A robot's elbow reducer is driven through an HTD belt, 5 mm pitch and 9 mm wide, and this is the 30-tooth pulley on the reducer's input shaft; we need 5,000 a year. Taking the outer face of the shaft's 12 by 28 mm ball bearing as zero, the belt runs from 8 to 17 mm out, the 11 mm shaft ends at 18.5 mm with an M4 thread for a 16 mm washer, and the surrounding casting leaves only a 24 mm hole up to 2.5 mm. The shaft carries a 4 by 4 by 14 mm key standing 1.6 mm proud, torque peaks at 3.8 N m at up to 6000 rpm, and the motor's pulley already has a flange on the belt's inner side.

Thirty teeth of 5 mm pitch fix the outside at 46.6 mm. The pulley is turned from 6061-T6, its teeth are milled and the keyway broached.

An 18 mm neck passes through the casting's 24 mm hole and touches only the bearing's inner ring. It steps up to 24 mm, then to the teeth, which run from 7 to 18 mm and leave the belt 1 mm at each side.

One flange, 53 mm across and 1 mm thick, stands on the outer side. With the motor pulley's inner flange it keeps the belt in, and this pulley's teeth stay open at one end for the cutter.

At the key, 3.8 N m / 5.5 mm = 690 N on 10 by 1.6 mm is 43 MPa, well within this alloy. The overall length of 19 mm is 0.5 mm more than the shaft, so the end washer clamps the pulley and not the shaft.

The part in FreeCAD (millimetres):

```python
"""J3 input pulley."""

import math
import FreeCAD as App
import Part
from FreeCAD import Vector

J3_KEY = (4, 14)
KEY_SUNK = 0.6
SLIP = 0.03

# HTD belt
teeth = 30
across = 46.6
groove = (1.65, 2.2, 0.48)  # radius, depth, radius at the tips

bore = 11
edge = 0.3
start, end = 7, 18  # teeth, from their open end to the flange
keyway_to = bore / 2 + (1 - KEY_SUNK) * J3_KEY[0] + 0.2


def spin(points):
    """Revolves an outline (r, z) about Z."""
    outline = [Vector(r, 0, z) for r, z in points]
    face = Part.Face(Part.makePolygon(outline + outline[:1]))
    return face.revolve(Vector(0, 0, 0), Vector(0, 0, 1), 360)


def tooth_gap():
    """The HTD groove on the +X side, from below the open end of the teeth to the flange."""
    root, depth, tip = groove
    rim = across / 2
    hollow, crest = rim - depth + root, rim - tip
    half = math.acos((hollow ** 2 + crest ** 2 - (root + tip) ** 2) / (2 * hollow * crest))
    centre = Vector(hollow, 0, 0)

    lands, flanks, tips = [], [], []
    for s in (-1, 1):
        out = Vector(math.cos(half), s * math.sin(half), 0)
        tip_centre = out * crest
        inward = (centre - tip_centre).normalize()
        lands.append(out * rim)
        flanks.append(centre - inward * root)
        tips.append(tip_centre + (out + inward).normalize() * tip)

    a, b = lands
    arcs = [
        Part.Arc(a, tips[0], flanks[0]).toShape(),
        Part.Arc(flanks[0], Vector(rim - depth, 0, 0), flanks[1]).toShape(),
        Part.Arc(flanks[1], tips[1], b).toShape(),
    ]
    closing = Part.makePolygon([b, b * 1.02, a * 1.02, a]).Edges
    face = Part.Face(Part.Wire(arcs + closing))
    face.translate(Vector(0, 0, start - 0.5))
    return face.extrude(Vector(0, 0, end - start + 0.5))


# every free edge chamfered
pulley = spin([
    (9 - edge, 0), (9, edge), (9, 3),
    (12 - edge, 3), (12, 3 + edge), (12, start),
    (across / 2 - edge, start), (across / 2, start + edge), (across / 2, end),
    (26.5 - edge, end), (26.5, end + edge), (26.5, 19 - edge), (26.5 - edge, 19),
    (bore / 2 + edge, 19), (bore / 2, 19 - edge), (bore / 2, edge), (bore / 2 + edge, 0),
])

gap = tooth_gap()
pulley = pulley.cut([gap.rotated(Vector(0, 0, 0), Vector(0, 0, 1), 360 * k / teeth) for k in range(teeth)])

# Keyed on its +X side
width = J3_KEY[0] + SLIP
keyway = Part.makeBox(keyway_to, width, 100, Vector(0, -width / 2, -50))

result = pulley.cut(keyway).removeSplitter()
Part.show(result)
```
